A bottle-top pump must draw from bottles 140 to 200 mm deep, measured from the rim. It does so through a telescope, and this is the upper, fixed length.

All heights are below the rim. The upper end sits in the inlet valve's socket, from 11.5 up to 2.5 mm; only the top 2.7 mm of this is 6.8 in bore, the rest is loose. The sliding length is a tube 5 mm outside and 125 long on its axis, with a slanted foot whose tip reaches 1.4 mm lower; it runs inside this one and can be pushed up until its top is 1.5 mm below the rim. A bush grips this tube's foot from outside, in a 6.8 mm socket, and hangs 4 mm below it. The bush makes the sliding joint airtight.

At full reach the two lengths should overlap by at least 30 mm, so that they stay in line. The tube stands in water, ethanol, bleach or dilute acid for months. We need 8,000 a year.

A plain extruded tube, cut square at both ends, does all that is asked. FEP stands long contact with each of the reagents.

The outside is 7 mm, so both sockets grip it with 0.2 mm of interference. The 0.8 mm wall leaves a bore of 5.4, in which the sliding length has 0.2 mm a side where the tube is free. In the sockets the tube is squeezed to about 6.8 mm and its bore to 6.8 − 1.6 = 5.2, which still leaves 0.1 mm a side. With a 0.9 mm wall the bore there would be 6.8 − 1.8 = 5.0, and the sliding length would have no clearance and bind, both at the bush and near the top.

The length is 110 mm, which puts the foot 112.5 mm below the rim. In a bottle 200 mm deep the top of the sliding length stands at 200 − 126.4 = 73.6 mm, with its tip on the floor, so 112.5 − 73.6 = 38.9 mm overlap. Pushed right up, the sliding length ends at about 128 mm, at the tip of its slanted foot, and clears the floor of a 140 mm bottle. The bush then ends at 116.5 mm, still above the sliding tube's foot, so it doesn't limit how low the pump can draw.

The part in FreeCAD (millimetres):

```python
"""Filling tube. Origin at the centre of its foot, 112.5 mm below the bottle's rim; Z points up."""

import FreeCAD as App
import Part
from FreeCAD import Vector

FILLING_TUBE = (7, 0.8)  # outside diameter and wall: the 5 mm sliding length still passes where the sockets squeeze the tube
FILLING_LENGTH = 110


def make_tube(d, wall, length):
    outside = Part.makeCylinder(d / 2, length)
    bore = Part.makeCylinder(d / 2 - wall, length + 2, Vector(0, 0, -1))
    return outside.cut(bore)


result = make_tube(*FILLING_TUBE, FILLING_LENGTH)
Part.show(result)
```
